- Half of a two-part hoop that steadies the glass condenser of a rotary evaporator. Two per unit, 3,000 a year.
- Datum: the condenser's axis.
- Glass: a hand-made cylinder, 100 mm across. A foam liner 3 mm thick lies between it and the hoop and should be squeezed to about 2 mm.
- Support: an upright rod, 12 mm thick, stands 62 mm from the axis. A stainless boss on one half's outside reaches it.
- Two M6 screws draw the halves together, each through a spacer 6.5 mm long. For work by hand there is a star knob, 32 mm across.
- Load: at worst 24 N of condenser, shared by both halves.
- The glass is taken out for washing, preferably by hand.

Both halves are the same part, turned over, so one blank and one set of bends serve for 3,000 pieces. It is cut from 2 mm stainless 304, the ears are bent and the arc is rolled. One half then takes the boss and two nuts, which weld well to this steel.

The inside radius is 52 mm, which leaves the foam 2 mm on a 50 mm glass radius. The ears stand 6.5 mm apart when closed. They pull up against the spacers, so a strong hand can't crush the glass. The outside radius is 54 mm and passes the rod with 2 mm to spare.

The band is 26 mm high. One ear is 36 mm long, with its hole 78 mm from the axis, so the star knob has about 10 mm for fingers beside the hoop. The other is 18 mm long, with its hole at 65 mm, where that knob would hit the hoop. It takes a socket screw, so removing the glass still needs a key. I accept that as a miss.

CAD program (build123d, mm):

```python
"""Support band."""

import math
from build123d import *

Y = Vector(0, 1, 0)
JACKET_R = 50
HOOP_H = 26
HOOP_T = 2
LINER_ROOM = 2
HOOP_SCREW = (78, -65)
HOOP_R = JACKET_R + LINER_ROOM + HOOP_T


def polar(r, angle):
    return r * math.cos(math.radians(angle)), r * math.sin(math.radians(angle))


def corners(points):
    """(x, y), (x, y, radius) for a rounded corner, (x, y, xm, ym) for an arc to here: as a chain of (end, arc's middle or None)."""
    chain = []
    for k, p in enumerate(points):
        here = Vector(*p[:2])
        if len(p) == 3:
            a, b = [(Vector(*q[:2]) - here).normalized() for q in (points[k - 1], points[(k + 1) % len(points)])]
            half = math.acos(a.dot(b)) / 2
            reach = p[2] / math.tan(half)
            chain += [(here + a * reach, None), (here + b * reach, here + (a + b).normalized() * (p[2] / math.sin(half) - p[2]))]
        else:
            chain.append((here, Vector(*p[2:]) if len(p) == 4 else None))
    return chain


def outline(points, plane=Plane.XY):
    chain = corners(points)
    edges = [Edge.make_line(a, b) if mid is None else Edge.make_three_point_arc(a, mid, b)
             for (a, _), (b, mid) in zip(chain[-1:] + chain, chain) if (a - b).length > 1e-6]
    face = Face(Wire(edges))
    return plane * (face if face.normal_at().Z > 0 else -face)


def strip(start, heading, moves, t, plane=Plane.XY):
    """A bent strip from the side: lengths, and (angle, inside radius) for bends. The metal lies left of the path."""
    at, under, over = Vector(*start), [start], []
    left = lambda r, a: Vector(*polar(r, a + 90))
    for move in moves:
        back = tuple(at + left(t, heading))[:2]
        if isinstance(move, tuple):
            angle, r = move[0], move[1] + t if move[0] > 0 else -move[1]
            centre, mid, heading = at + left(r, heading), heading + angle / 2, heading + angle
            at = centre - left(r, heading)
            under.append(tuple(at)[:2] + tuple(centre - left(r, mid))[:2])
            over.append(back + tuple(centre - left(r - t, mid))[:2])
        else:
            at += Vector(*polar(move, heading))
            under.append(tuple(at)[:2])
            over.append(back)
    return outline([*under, tuple(at + left(t, heading))[:2], *over[::-1]], plane)


def hole(at, along, d, depth, **more):
    return dict(at=list(Vector(at)), along=list(along), d=d, depth=depth, **more)


def bores(holes):
    """What these holes take away; threads at their major diameter."""
    cuts = []
    for h in holes:
        mouth = Plane(h["at"], z_dir=h["along"])
        for d, depth in (h.get("ream", h["d"]), h["depth"]), (h.get("tap"), h.get("tap_depth")):
            if d:
                cuts.append(Solid.make_cylinder(d / 2, depth + 0.5, mouth.offset(-0.5)))
        if sink := h.get("countersink"):
            cuts.append(Solid.make_cone(sink / 2 + 0.5, 0, sink / 2 + 0.5, mouth.offset(-0.5)))
    return cuts


def hoop_path():  # half of the support band
    gap, flat, ear, r = 10, 2.5, 36, HOOP_T
    (x, y), (dx, dy) = polar(HOOP_R + r, gap), polar(flat, gap - 90)
    return (x + dx + ear, y + dy - r), 180, [ear, (gap - 90, r), flat, (180 - 2 * gap, HOOP_R - HOOP_T), flat, (gap - 90, r), ear / 2], HOOP_T


HOOP_EAR = hoop_path()[0][1]
HOOP_HOLES = [hole((x, HOOP_EAR, 0), -Y, 6.6, HOOP_T + 1) for x in HOOP_SCREW]
path = hoop_path()
width = HOOP_H
holes = HOOP_HOLES

with BuildPart() as bent:
    extrude(strip(*path), width / 2, both=True)
    if holes:
        add(bores(holes), mode=Mode.SUBTRACT)

result = bent.part
```
